- Hides the door's drive along the top corner of a bus cabin. It covers half the doorway side; an opposite-handed piece covers the rest. Turned round, a second one lines the corner diagonally across, where there is no drive.
- Datum: x out from the centreline, y from mid-length, z above the road.
- The ceiling sheet is 3 thick under roof bows at z = 2275 and ends at x = 518. The side wall is at x = 848.
- The moving drive keeps outside x = 592 and above z = 2077.
- A turning column, 30 across, passes down at (814, 730).
- M4 threads in the bows: (535, 9) and (535, 790).
- Length available: y = 0 to 1114.
- The cabin floor is at z = 383.
- At y = 1114 the corner stays open toward the seats, where people stand up.
- People stepping in need the headroom, so it should hang no lower than the drive demands.
- It must come off for service, and put out its own flame.
- 400 of this hand a year.

I start from the drive's envelope and wrap one sheet round it. A 45 mm flange lies against the bows, a wall drops at x = 565, and a shelf runs out at z = 2068 to x = 844. The wall clears the drive by about 25 mm, and the shelf's top by 7.5.

It is 3 mm aluminium sheet, 5052-H32, cut flat and folded in a press brake. Two straight bends with a 16 mm inside radius need only a round-nosed punch, which suits 400 a year, and are kind to a head. The shelf's outer edge would not be: bare, it is a 3 mm cut edge, 1.68 m above the floor, and it faces people as they step in. Nor would the cove's end be, where shelf and wall would show the same bare edge to people who rise from the seats.

The flange begins at x = 520, 2 mm from the ceiling sheet, and lies level with it. Two 5 mm holes take the M4 screws, so the cove comes down with a hex key. A notch 38 mm wide, open at the shelf's edge, lets the cove pass the standing column and leaves 4 mm round it.

The shelf's outer edge is free. As the wall above it bends too, in 3 mm flame-retardant ABS it would sag close to 20 mm under its own weight, even if the flange were held all along; on its two screws it would sag further. It would sag away from the drive, and the column would still have its room in the notch, but it would cost headroom at the doorway.

So the cove is aluminium, which sags about 1.5 mm by the same sum and a few more at the screws, and doesn't burn. It weighs 4.6 kg, which two M4 screws carry with ease. The shelf's outer edge gets a push-on edging of flame-retardant rubber with 2 mm walls, left out at the notch. That leaves 5.5 mm under the drive and 2 mm to the side wall. The same edging covers the end toward the seats, along the shelf and up the wall. For that the sheet ends at y = 1111, with the shelf's corner there rounded to 30 mm; the edging then ends at y = 1113, within the length available.

CAD program (OpenSCAD, mm):

```openscad
// Cove, folded from aluminium 5052-H32 and drawn as its section: x is the brief's x, and y is the height above the road. z runs along the bus from the middle of the length available, at the brief's y = 557, toward mid-length.

$fn = 96;
eps = 0.01;

FRAME_X = 888;
LAND_W = 25;
GLASS_TOP = 2240;
PILLAR = [40, 60, 3];
INNER_X = FRAME_X - PILLAR[0];
CABIN_X = INNER_X - 4;  // the shelf's outer edge, 4 short of the side wall
CAGE_OUT = PILLAR[1] / 2 - LAND_W;  // from the top of the window glass up to the middle of the steel bar that carries the roof bows
BOW_Z = GLASS_TOP + CAGE_OUT + PILLAR[1] / 2;
BOWS = [-1130, -790, 790, 1130];
GUIDE_PIVOT = [INNER_X - 34, 730];
LINING_T = 3;
COVE_X = 520;
COVE_Z = 2068;
COVE_SCREW = [535, 9];
EDGING_T = 2;  // wall of the push-on rubber edging, which isn't drawn
END_R = 30;  // radius of the shelf's corner toward the seats

LINING_Z = BOW_Z - LINING_T / 2;
HEADLINER_Y = BOWS[3] - 16;
BEND_R = 16;  // inside radius of the bends
COVE_SCREWS = [COVE_SCREW, [COVE_SCREW[0], BOWS[2]]];

function along(y) = HEADLINER_Y / 2 - y;

SEAT_END = along(HEADLINER_Y - 1 - EDGING_T);  // leaves room for the edging at the end toward the seats
FAR_END = along(1);

function arc(centre, r, from, to, steps = $fn / 4) =
    [for (i = [0 : steps]) let (a = from + (to - from) * i / steps)
        centre + r * [cos(a), sin(a)]];

module section() {
    t = LINING_T / 2;
    middle_r = BEND_R + t;
    upper = [COVE_X + 45 - middle_r, LINING_Z - middle_r];
    lower = [COVE_X + 45 + middle_r, COVE_Z + middle_r];
    polygon(concat(
        [[COVE_X, LINING_Z - t]],
        arc(upper, BEND_R, 90, 0),
        arc(lower, BEND_R + LINING_T, 180, 270),
        [[CABIN_X, COVE_Z - t], [CABIN_X, COVE_Z + t]],
        arc(lower, BEND_R, 270, 180),
        arc(upper, BEND_R + LINING_T, 0, 90),
        [[COVE_X, LINING_Z + t]]
    ));
}

// Extrudes a plan, drawn in x and z, between two heights.
module upright(bottom, top) {
    translate([0, top, 0])
        rotate([90, 0, 0])
            linear_extrude(top - bottom)
                children();
}

module notch() {
    upright(COVE_Z - 5, COVE_Z + 5)
        translate([GUIDE_PIVOT[0] - 19, along(GUIDE_PIVOT[1]) - 19])
            square([CABIN_X - GUIDE_PIVOT[0] + 19 + eps, 38]);
}

module screw_holes() {
    upright(LINING_Z - 5, BOW_Z + eps)
        for (screw = COVE_SCREWS)
            translate([screw[0], along(screw[1])])
                circle(d = 5);
}

// Rounds the shelf's outer corner toward the seats.
module end_corner() {
    upright(COVE_Z - 5, COVE_Z + 5)
        translate([CABIN_X - END_R, SEAT_END])
            difference() {
                translate([0, -eps])
                    square([END_R + eps, END_R + eps]);
                translate([0, END_R])
                    circle(END_R);
            }
}

difference() {
    translate([0, 0, SEAT_END])
        linear_extrude(FAR_END - SEAT_END)
            section();
    notch();
    screw_holes();
    end_corner();
}
```
